A small motor sits beside a lead screw and drives it through a flat gear case. The gear wanted here bridges the two. Datum: its own axle.

- Motor pinion: 18 teeth, steel, centre 25 mm to one side. Screw gear: 26 teeth, steel, centre 29 mm to the other side. All three centres are in line.
- Both are module 1 with a 20° pressure angle, 6 mm wide, and start 1 mm above the case's floor.
- The axle is a fixed 6 mm steel pin. Floor and lid are 14 mm apart, and the pocket's radius is 18.5 mm.
- The motor gives up to 0.51 N m at 158 rpm, in short runs both ways.
- Grease at assembly, none later.
- 200 a year.

Centre distances of 25 and 29 mm at module 1 both call for 32 teeth. Its 34 mm tip diameter clears the 37 mm pocket.

The gear turns on a plain pin between two steel gears, so phosphor bronze serves as tooth and bearing at once, with no bush to press in. The tooth force is 0.51 N m / 9 mm = 57 N. On a 6 mm face that bends a tooth with about 26 MPa. Both meshes push the gear the same way, so the pin carries 113 N.

A 12 mm boss lengthens the bore to 13.8 mm. This leaves 0.1 mm to floor and lid, which locates the gear without washers. The mean bearing pressure is 113 / (6 x 13.8) = 1.4 MPa. The teeth push 3 mm below the bore's middle, though, so the lower end sees about 2 x 113 / (3 x 6 x (6.9 - 3)) = 3.2 MPa. That is no less than a bore of 6 mm would see, but greased bronze carries it at the gear's 89 rpm. The bore is 6.05 mm and chamfered at the upper end. The blank is turned and reamed, and the teeth are hobbed 0.1 mm thin for backlash.

The model, in CadQuery:

```python
"""Idler gear."""

from math import acos, cos, pi, radians, sin, tan
import cadquery as cq

SLIP = 0.05  # running clearance, added to the bore
RAM_Z = (-102, 115)
SCREW_Z = (-126, 48)
FOOT_T = 6
LID_Z, LID_T, CASE_H, CASE_FLOOR = RAM_Z[0] - FOOT_T, 5, 20, 6
CASE_TOP = LID_Z - LID_T
CASE_Z = CASE_TOP - CASE_H
MODULE = 1
IDLER_TEETH = 32
BACKLASH = 0.1
FACE_W = 6
GEAR_Z = SCREW_Z[0]
AXLE_D = 6


def teeth(count):
    """Involute spur teeth of 20 degrees, one of them on +x."""
    pitch = MODULE * count / 2
    base, tip, root = pitch * cos(radians(20)), pitch + MODULE, pitch - 1.25 * MODULE
    involute = lambda r: tan(acos(base / r)) - acos(base / r)
    half = lambda r: (pi * MODULE / 2 - BACKLASH) / (2 * pitch) + involute(pitch) - involute(max(r, base))
    start = max(base, root)
    radii = [start + (tip - start) * k / 4 for k in range(5)]
    polar = lambda r, a: (r * cos(a), r * sin(a))
    step = 2 * pi / count
    sketch = cq.Workplane("XY").moveTo(*polar(root, -half(root)))
    for k in range(count):
        middle = k * step
        rising = [polar(r, middle - half(r)) for r in radii]
        falling = [polar(r, middle + half(r)) for r in reversed(radii)]
        if root < start:
            sketch = sketch.lineTo(*rising[0])
        sketch = (
            sketch.spline(rising[1:], includeCurrent=True)
            .threePointArc(polar(tip, middle), falling[0])
            .spline(falling[1:], includeCurrent=True)
        )
        if root < start:
            sketch = sketch.lineTo(*polar(root, middle + half(root)))
        sketch = sketch.threePointArc(polar(root, middle + step / 2), polar(root, middle + step - half(root)))
    return sketch.close()


IDLER_BOSS = (CASE_Z + CASE_FLOOR + 0.1 - GEAR_Z, CASE_TOP - 0.1 - GEAR_Z)

boss = (
    cq.Workplane("XY", origin=(0, 0, IDLER_BOSS[0]))
    .circle(12 / 2)
    .extrude(IDLER_BOSS[1] - IDLER_BOSS[0])
)

result = (
    teeth(IDLER_TEETH)
    .extrude(FACE_W)
    .union(boss)
    .faces(">Z")
    .workplane(origin=(0, 0, IDLER_BOSS[1]))
    .cskHole(AXLE_D + SLIP, AXLE_D + 0.6, 90)
)
```
